Ten insulating slices side by side make up a right-angle connector block. This is the ground slice; four go into each product, so 800,000 a year. Datum (mm): x from the product's mouth, z from the underside of its sheet-metal cage, y from the slice's middle.

- Carry four metal contacts, 0.2 thick, in the middle plane. Their runs, 0.8 wide, leave the front at z 5.3, 7.3, 17.5 and 19.5, and turn down at x 51.95, 54.55, 57.15 and 59.75. Over its tail each has a shoulder 2.15 wide, from z 0.4 to -0.2.
- Keep as much air round the runs as strength allows, for the signal pairs beside them.
- Slices repeat every 0.8. The neighbour at +y has round sockets, 0.67 wide and 0.4 deep, at x 51.5 and 61.15, z 12.4; the one at -y needs the same sockets here. One ground slice stands at the block's +y end; there a groove in the housing's wall, at least 1.2 high at z 12.4, leaves 0.42 beside the slice for the studs.
- The housing, entered from behind, has its front wall at x 49.95, a seat 3.45 high at z 12.4 reaching x 47.9, a ceiling that rises to the rear by 0.5°, from z 22.7 at the front wall, and a window in it from x 57.55 to 59.05.
- A cover closes the back at x 62.25.
- The board's face lies at z -0.25. Pressing into the board takes 10 N a contact.

The contacts need exact places and cheap handling at 800,000 a year, so I mould the slice over its lead frame, on the reel, in 40% glass-filled PPS. It is flat and 0.8 thick, and pulls from the mould across its thickness.

Along each run I leave windows right through, with 0.2 of air beside each edge, divided by bridges 1.0 long. The mould grips the contacts there too.

Two square studs, 0.7 across the corners, enter the neighbour's 0.67 sockets. Only the corners crush, so the fit is tight without a large force. The other face has the matching sockets.

A key 3.4 high enters the housing's seat. The top edge bears on the ceiling and passes on the pressing load. An arm 0.8 thick carries a barb 0.4 high that snaps into the window; bending it by 0.4 over 7.5 strains it by 1.5 x 0.8 x 0.4 / 7.5² = 0.85%, once. A heel at the rear ends 0.05 before the cover.

The model, in CadQuery:

```python
"""Wafer G."""

from math import ceil, cos, pi, radians, sin, sqrt, tan
import cadquery as cq

T = 0.25
PORT_H = 8.95
DIVIDER_H = 6.4
LENGTH = 62.5
MID = T + PORT_H + DIVIDER_H / 2
SNUG = 0.05
RELIEF = 0.3
STANDOFF = 0.25
PITCH = 0.8
CARD_Z = [MID + side * (DIVIDER_H / 2 + 2.9) for side in (-1, 1)]
DRAFT = 0.5
WAFER_X, WAFER_FOOT = (49.95, 61.7), -0.1
WAFER_H = 22.7
KEY_X = 48.2
KEY_H = 3.4
HEEL_H = 8.0
STUD_X, STUD_D, STUD_H, STUD_GRIP = (51.5, 61.15), 0.7, 0.35, 0.03  # square studs, whose corners crush in round sockets, join the ten into one block
ARM_X, ARM_H, ARM_GAP, BARB_X, BARB_H = 51.5, 0.8, 1.0, (57.6, 59.0), 0.4
AIR_X, AIR_PITCH, AIR_SIDE, BRIDGE_L = 2.0, 5.0, 0.2, 1.0  # air round the runs brings each pair to 100 ohms
CONTACT_T, BEAM_Z = 0.2, 1.0
RUN_W, RUN_R, FAN_Z = 0.8, (1.1, 2.5, 4.0, 5.5), 1.9
TAIL_X, TAIL_PITCH = 51.95, 2.6
FOOT_W, FOOT_Z = 2.15, (SNUG - STANDOFF, 0.4)


def run_line(row):
    """A contact's quarter turn through its wafer. Rows count from the lowest beam, which has the foremost tail."""
    x, z = TAIL_X + row * TAIL_PITCH, CARD_Z[row // 2] + (-1, 1)[row % 2] * BEAM_Z
    r = RUN_R[row]
    bend = x - r - WAFER_X[0]  # distances along the run at which its bend starts and ends
    drop = bend + pi * r / 2
    return x, z, r, bend, drop


def run_strip(row, start, end, width, thickness):
    """A flat strip along a run, between two distances from the wafer's front."""
    x, z, r, bend, drop = run_line(row)

    def point(distance, side):
        if distance <= bend:
            return WAFER_X[0] + distance, z + side
        if distance >= drop:
            return x + side, z - r - (distance - drop)
        angle = (distance - bend) / r
        return x - r + (r + side) * sin(angle), z - r + (r + side) * cos(angle)

    stops = [start, *[s for s in (bend, drop) if start < s < end], end]
    outline = cq.Workplane("XZ").moveTo(*point(start, -width / 2))
    for side, path in ((width / 2, stops), (-width / 2, stops[::-1])):
        outline = outline.lineTo(*point(path[0], side))
        for a, b in zip(path, path[1:]):
            if bend <= min(a, b) and max(a, b) <= drop:
                outline = outline.threePointArc(point((a + b) / 2, side), point(b, side))
            else:
                outline = outline.lineTo(*point(b, side))
    return outline.close().extrude(thickness / 2, both=True)


def make_wafer():
    front, rear = WAFER_X
    post_x, arm_z = BARB_X[1] + ARM_GAP, WAFER_H - ARM_H - ARM_GAP / 2
    heel_x = LENGTH - T - SNUG
    heel_l = heel_x - rear
    slope = tan(radians(DRAFT))

    # The top bears on the housing's ceiling, before and behind the tails, to press them in
    wafer = (
        cq.Workplane("XZ")
        .polyline([
            (front, WAFER_FOOT),
            (rear, WAFER_FOOT),
            # heel that the rear cover stops
            (rear, MID - HEEL_H / 2),
            (heel_x, MID - HEEL_H / 2 + heel_l),
            (heel_x, MID + HEEL_H / 2 - heel_l),
            (rear, MID + HEEL_H / 2),
            (rear, WAFER_H + (rear - front) * slope),
            (front + RELIEF, WAFER_H + RELIEF * slope),
            (front, WAFER_H - RELIEF),
            # key
            (front, MID + KEY_H / 2),
            (KEY_X + 0.3, MID + KEY_H / 2),
            (KEY_X, MID + KEY_H / 2 - 0.3),
            (KEY_X, MID - KEY_H / 2 + 0.3),
            (KEY_X + 0.3, MID - KEY_H / 2),
            (front, MID - KEY_H / 2),
        ])
        .close()
        .extrude(PITCH / 2, both=True)
    )

    # latch arm and its barb
    arm_slot = (
        cq.Workplane("XZ")
        .center((ARM_X + post_x) / 2, arm_z)
        .slot2D(post_x - ARM_X, ARM_GAP)
        .extrude(PITCH, both=True)
    )
    arm_end = (
        cq.Workplane("XZ")
        .center(BARB_X[1] + ARM_GAP / 2, arm_z + ARM_H)
        .rect(ARM_GAP, 2 * ARM_H)
        .extrude(PITCH, both=True)
    )
    barb = (
        cq.Workplane("XZ")
        .polyline([
            (BARB_X[0], WAFER_H),
            (BARB_X[1], WAFER_H),
            (BARB_X[1], WAFER_H + BARB_H),
            (BARB_X[1] - 0.4, WAFER_H + BARB_H),
        ])
        .close()
        .extrude(PITCH / 2, both=True)
    )
    wafer = wafer.cut(arm_slot).cut(arm_end).union(barb)

    # studs and their sockets
    studs = (
        cq.Workplane("XZ", origin=(0, PITCH / 2, 0))
        .pushPoints([(x, MID) for x in STUD_X])
        .rect(STUD_D / sqrt(2), STUD_D / sqrt(2))
        .extrude(-STUD_H)
    )
    sockets = (
        cq.Workplane("XZ", origin=(0, -PITCH / 2, 0))
        .pushPoints([(x, MID) for x in STUD_X])
        .circle((STUD_D - STUD_GRIP) / 2)
        .extrude(-(STUD_H + SNUG))
    )
    wafer = wafer.union(studs).cut(sockets)

    for row in range(4):
        x, z, r, bend, drop = run_line(row)
        length = drop + z - r - FAN_Z

        # air windows between bridges, where the mould also grips the contact
        count = ceil((length - AIR_X) / AIR_PITCH)
        step = (length - AIR_X + BRIDGE_L) / count
        for start in (AIR_X + n * step for n in range(count)):
            wafer = wafer.cut(run_strip(row, start, start + step - BRIDGE_L, RUN_W + 2 * AIR_SIDE, 2 * PITCH))

        # the contact's run and the shoulder of its tail, on the middle plane
        run = run_strip(row, 0, length + FAN_Z - FOOT_Z[1], RUN_W, CONTACT_T)
        foot = (
            cq.Workplane("XZ")
            .center(x, (FOOT_Z[0] + FOOT_Z[1]) / 2)
            .rect(FOOT_W, FOOT_Z[1] - FOOT_Z[0])
            .extrude(CONTACT_T / 2, both=True)
        )
        wafer = wafer.cut(run).cut(foot)
    return wafer


result = make_wafer()
```
